- Turns M8 socket cap screws on a folding bicycle tool: 6 mm hexagon to ISO 2936, none of it over size when finished.
- Swings on a fixed pin 6.9 mm across, between two flat washers 14 mm across that clamp it with 120 N.
- Distances along the shank run from the pin's axis. A neighbouring eye begins at 49.6 mm when the tool is folded.
- A push-on sleeve goes over the tip and adds 11.5 mm to the reach. Inside it is a split ring of 0.6 mm wire, 6.45 mm free bore. With the sleeve home, the ring's centre is 7.5 mm behind the tip. The key must hold the sleeve there without rattle, yet let two fingers pull it off.
- Torque 15 N m, with a side push of 230 N from the hand.
- Wet and muddy use. 50,000 a year.

One length of drawn hexagon wire makes both shank and eye, so nothing has to be joined. The eye's bore is 7.1 mm, 0.2 mm over the pin, and the wire's flats face the washers. At this radius the outer fibre stretches by about half, so the 42CrMo4 is curled soft and hardened to 52 HRC afterwards. The eye turns 235 degrees and ends in a 3 mm tail, leaving a 3.1 mm opening that the pin can't pass.

The sleeve's 11.5 mm leaves 38.1 mm for the key; I make it 37.5 mm.

A notch ground in the corners takes the ring. It is 6.1 mm across at its deepest, 8.4 mm behind the tip, and rises toward the tip at 15 degrees. Where the ring rests it is about 6.6 mm across, so the ring still presses and draws the sleeve home. The notch takes off the corners but doesn't reach the middle of the flats, and 15 N m gives about 360 MPa of shear there.

The wire is 5.96 mm across flats, which leaves room for 0.012 mm of nickel a side.

The model, in FreeCAD:

```python
"""Hex key 6 mm."""

import math

import FreeCAD as App
import Part
from FreeCAD import Vector

UNDERSIZE = 0.04
KEY_LENGTH = {3: 38, 4: 35.5, 5: 37, 6: 37.5}  # size across flats to ISO 2936: length from pivot to tip
KEY_TAIL = {3: 3, 4: 3, 5: 5, 6: 3}
KEY_CURL = 235
KEY_CHAMFER = 0.08  # share of the size across flats; the wire's corners are drawn sharp
NOTCH_D, NOTCH_AT, NOTCH_RAMP = 6.1, 8.4, 15  # in the 6 mm key's corners: the split ring rests on its ramp and draws the sleeve home
EYE_BORE = 7.1  # the 6 mm key can't be curled much tighter, and all eyes run on one size of pin
WIRE_AF = {af: af - UNDERSIZE for af in KEY_LENGTH}

ORIGIN = Vector(0, 0, 0)
Y_AXIS = Vector(0, 1, 0)
Z_AXIS = Vector(0, 0, 1)


def corners(af):
    """A hexagon's size across corners."""
    return af / math.cos(math.radians(30))


KEY_R = {af: (EYE_BORE + corners(wire)) / 2 for af, wire in WIRE_AF.items()}


def curled_wire(af, length, radius, curl, tail):
    """A shank along +x that runs at a tangent into an eye round the y axis, and ends in a short tail."""
    corner = corners(af) / 2
    points = []
    for i in range(6):
        angle = math.radians(60 * i)
        points.append(Vector(0, corner * math.sin(angle), corner * math.cos(angle) - radius))
    hexagon = Part.Face(Part.makePolygon(points + [points[0]]))

    shank = hexagon.extrude(Vector(length, 0, 0))
    eye = hexagon.revolve(ORIGIN, Y_AXIS, curl)
    end = hexagon.extrude(Vector(-tail, 0, 0)).rotated(ORIGIN, Y_AXIS, curl)
    return shank.fuse(eye).fuse(end).removeSplitter()


def tip_profile(af):
    """A 45 degree chamfer on a hexagon that ends at z = 0, as (r, z)."""
    size, corner = KEY_CHAMFER * af, corners(af) / 2
    return [(corner, -size), (corner - size, 0)]


def notch_profile():
    """Steep toward the eye and shallow toward the tip of the 6 mm key, which lies at z = 0, as (r, z)."""
    corner = corners(6) / 2
    depth = corner - NOTCH_D / 2
    return [(corner, -NOTCH_AT - depth), (NOTCH_D / 2, -NOTCH_AT), (corner, depth / math.tan(math.radians(NOTCH_RAMP)) - NOTCH_AT)]


def outside(profile):
    """The ring that lies outside a profile about the z axis."""
    (first, low), (last, high) = profile[0], profile[-1]
    # drawn in the YZ plane, so that the ring's seam lies over a flat and not over a corner
    points = [Vector(0, r, z) for r, z in [*profile, (last + 1, high), (first + 1, low)]]
    return Part.Face(Part.makePolygon(points + [points[0]])).revolve(ORIGIN, Z_AXIS, 360)


KEY_CUTS = {af: [tip_profile(af)] + ([notch_profile()] if af == 6 else []) for af in KEY_LENGTH}
af = 6

key = curled_wire(WIRE_AF[af], KEY_LENGTH[af], KEY_R[af], KEY_CURL, KEY_TAIL[af])
for profile in KEY_CUTS[af]:
    ring = outside(profile).rotated(ORIGIN, Y_AXIS, 90)
    key = key.cut(ring.translated(Vector(KEY_LENGTH[af], 0, -KEY_R[af])))

result = key
Part.show(result)
```
